Two brackets hold a laser scanner on the chamfered corner of a vehicle's cowl. The cowl is only 2 mm steel sheet, and needs backing there.

1. The part lies against the back of the corner's flat, which is 134 mm wide. There is room for 95 mm above and below the scanner's centre.
2. Four M5 screws come through the cowl from outside, at 44 mm to each side of that centre and 57 mm above and below it. Nobody can hold a nut behind them.
3. A cable grommet sits in the cowl at the centre. Its rear lip is 23 mm across.
4. Someone may pull on a bracket with 300 N, 151 mm out from the cowl. This loads each of its two screws with up to 1.6 kN.
5. Outdoor use; 60 a year.

Thread in 2 mm sheet would hold only two and a half turns, so the job is to give the screws depth and to spread their pull over the cowl.

A 6 mm plate of S235 does both. An M5 thread gets seven turns in it, ample for 1.6 kN. The steel welds readily to the cowl, so the plate can't fall away when the screws are out.

The plate is 120 × 160 mm. That leaves 7 mm to the bends on each side, and 23 mm of plate beyond the upper and lower screws. The corners are rounded to 8 mm.

The middle hole is 28 mm, which clears the grommet's 23 mm lip, so the grommet can be pushed in after painting.

The outline and holes are laser cut from flat plate. The pattern is symmetrical, so the pad can't be welded in the wrong way round.

The model, in build123d:

```python
"""Lidar pad."""

from build123d import *

def grid(xs, ys):
    return [(x, y) for x in xs for y in ys]


def both(size):
    return -size, size


SKIN = 2
LIDAR_PAD = (120, 160, 6)
LIDAR = (103, 56)
GUARD_T = 15
GUARD_FLANGE = (118, 28, 8)
GUARD_SCREWS = both(44)
GUARD_SCREW_Z = GUARD_T + GUARD_FLANGE[1] / 2
LIDAR_PAD_SCREWS = grid(GUARD_SCREWS, both(LIDAR[1] / 2 + GUARD_SCREW_Z))
GROMMET_HOLE = 20
BELOW = (Align.CENTER, Align.CENTER, Align.MAX)


def holes(spots, d, depth, plane=Plane.XY):
    """Round holes that go down from a plane."""
    with Locations(plane), Locations(*spots):
        Cylinder(d / 2, depth, align=BELOW, mode=Mode.SUBTRACT)


def block(size, z, radius=0, at=(0, 0), mode=Mode.ADD):
    """A block of (x, y, height) that stands on z, with round upright corners."""
    with BuildSketch() as base:
        with Locations(at):
            RectangleRounded(*size[:2], radius) if radius else Rectangle(*size[:2])
    extrude(Pos(0, 0, z) * base.sketch, size[2], dir=(0, 0, 1), mode=mode)


def window(size, at=(0, 0), radius=0, plane=Plane.XY, depth=SKIN):
    with BuildSketch(plane) as opening, Locations(at):
        RectangleRounded(*size[:2], radius) if radius else Rectangle(*size[:2])
    extrude(opening.sketch, -depth, mode=Mode.SUBTRACT)


def plate(size, t, *drilled, radius=0, opening=None):
    """A flat plate under z = 0. drilled: (pattern, diameter) pairs."""
    with BuildPart() as flat:
        block((*size[:2], t), -t, radius)
        if opening:
            window(opening, radius=4, depth=t)
        for pattern, d in drilled:
            holes(pattern, d, t)
    return flat.part


result = plate(LIDAR_PAD, LIDAR_PAD[2], (LIDAR_PAD_SCREWS, 5), ([(0, 0)], GROMMET_HOLE + 8), radius=8)
```
